A servo motor in a robot's forearm drives a gear that lies beyond the end of its shaft. The shaft is 35 mm across, from a 40 mm shoulder 10 mm off the motor's flange to its end 60 mm from the flange, with a 10 × 8 key and an M8 thread in its end. The driven gear has 28 teeth, module 2.5, 20° pressure angle; it turns 75 mm to one side and is 16 wide, from 73 to 89 mm off the flange. The new gear goes in with the motor through a 114 mm hole, and a wall stands at 94. Peak torque is 49 N m in both directions, at up to 3,200 rpm, in grease. We can hob teeth but not grind them. Make 300 a year.

A centre distance of 75 mm with a 28-tooth mate calls for 32 teeth. That gives 85 mm over the tips, which passes the 114 hole. The teeth sit at 73 to 89, so the gear needs a long hub: 52 across, starting 10 mm off the flange.

The shaft ends short of the teeth. The front is therefore bored out to 48 mm, down to 1 mm beyond the shaft's end, where a 44 mm washer and an M8 screw clamp the hub. Between hub and teeth this leaves a ring only 2 mm thick, but 49 N m twists it at just 6 MPa.

The steel is 42CrMo4, tempered before hobbing; afterwards only the skin of the teeth is hardened, which warps them less than quenching the whole gear. Each tooth is 0.08 mm thin for backlash. Bending at the root is about 80 MPa. At 13 m/s unground flanks may be noisy, so a running test is needed.

CAD program (FreeCAD, mm):

```python
"""Roll pinion. z = 0 is the hub's end at the motor, 10 mm off the motor's flange, and z runs away from the motor."""

import math
import FreeCAD as App
import Part
from FreeCAD import Vector


def polar(radius, angle, z=0):
    return Vector(radius * math.cos(math.radians(angle)), radius * math.sin(math.radians(angle)), z)


MOTOR_SHAFT = 35
KEY_WIDTH, KEY_HEIGHT, KEY_SUNK = 10, 8, 5
HUB_D = 52
CASE_REAR = -88
PLATE_THICK = 20
MODULE = 2.5
PRESSURE_ANGLE = 20
WHEEL_WIDTH = 16
BACKLASH = 0.08  # off each gear. In place of being ground, the spur flanks are finish-hobbed in tempered steel, and only their skin is hardened
ROLL_PLANE = -35  # where the teeth of the roll motor's pinion begin, measured like CASE_REAR from the robot's elbow
PINION_GAP = 10
PINION_HUB = 51
END_WASHER_D = 44
CHAMFER = 0.5

PINION_X = CASE_REAR - PLATE_THICK + PINION_GAP
Z_AXIS = Vector(0, 0, 1)


def pinion(teeth, start, width):
    """A motor pinion's blank, from the end of its hub, recessed for its end washer."""
    bore, hub, tip, end = MOTOR_SHAFT / 2, HUB_D / 2, MODULE * (teeth / 2 + 1), start + width
    recess, c = END_WASHER_D / 2 + 2, CHAMFER
    section = [
        (bore, c), (bore + c, 0),
        (hub - c, 0), (hub, c),
        (hub, start),
        (tip - c, start), (tip, start + c),
        (tip, end - c), (tip - c, end),
        (recess + c, end), (recess, end - c),
        (recess, PINION_HUB),
        (bore + c, PINION_HUB), (bore, PINION_HUB - c),
    ]
    points = [Vector(r, 0, z) for r, z in section]
    blank = Part.Face(Part.makePolygon(points + points[:1])).revolve(Vector(0, 0, 0), Z_AXIS, 360)
    # the seam of the turned faces lies in a tooth gap and in the keyway
    return blank.rotated(Vector(0, 0, 0), Z_AXIS, 180 / teeth)


def keyway_top():
    return round(MOTOR_SHAFT / 2 + KEY_HEIGHT - KEY_SUNK + 0.3, 1)


def half_tooth(module, teeth, radius):
    """Half the angle that an involute tooth covers at a radius."""
    pitch = module * teeth / 2
    base = pitch * math.cos(math.radians(PRESSURE_ANGLE))

    def involute(r):
        roll = math.acos(min(base / r, 1))
        return math.tan(roll) - roll
    return math.degrees((math.pi * module / 2 - BACKLASH) / (2 * pitch) + involute(pitch) - involute(radius))


def cut_teeth(blank, module, teeth, z, width):
    """Involute teeth, with one of them on +x."""
    pitch = module * teeth / 2
    root, tip, middle = pitch - 1.25 * module, pitch + module + 0.1, 180 / teeth
    start = pitch * math.cos(math.radians(PRESSURE_ANGLE))
    left, right = ([polar(r, side * (middle - half_tooth(module, teeth, r)), z) for r in (root, start, (start + tip) / 2, tip)] for side in (1, -1))
    outer = Vector(tip + 1, 0, z)
    wire = Part.Wire([
        Part.makeLine(left[0], left[1]),
        Part.Arc(left[1], left[2], left[3]).toShape(),
        Part.makeLine(left[3], outer),
        Part.makeLine(outer, right[3]),
        Part.Arc(right[3], right[2], right[1]).toShape(),
        Part.makeLine(right[1], right[0]),
        Part.makeLine(right[0], left[0]),
    ])
    gap = Part.Face(wire).extrude(Vector(0, 0, width))
    return blank.cut([gap.rotated(Vector(0, 0, 0), Z_AXIS, middle * (2 * k + 1)) for k in range(teeth)])


TEETH = 32
START = ROLL_PLANE - PINION_X

part = pinion(TEETH, START, WHEEL_WIDTH)
part = cut_teeth(part, MODULE, TEETH, START, WHEEL_WIDTH)
keyway = Part.makeBox(keyway_top(), KEY_WIDTH, PINION_HUB, Vector(0, -KEY_WIDTH / 2, 0))

result = part.cut(keyway)
Part.show(result)
```
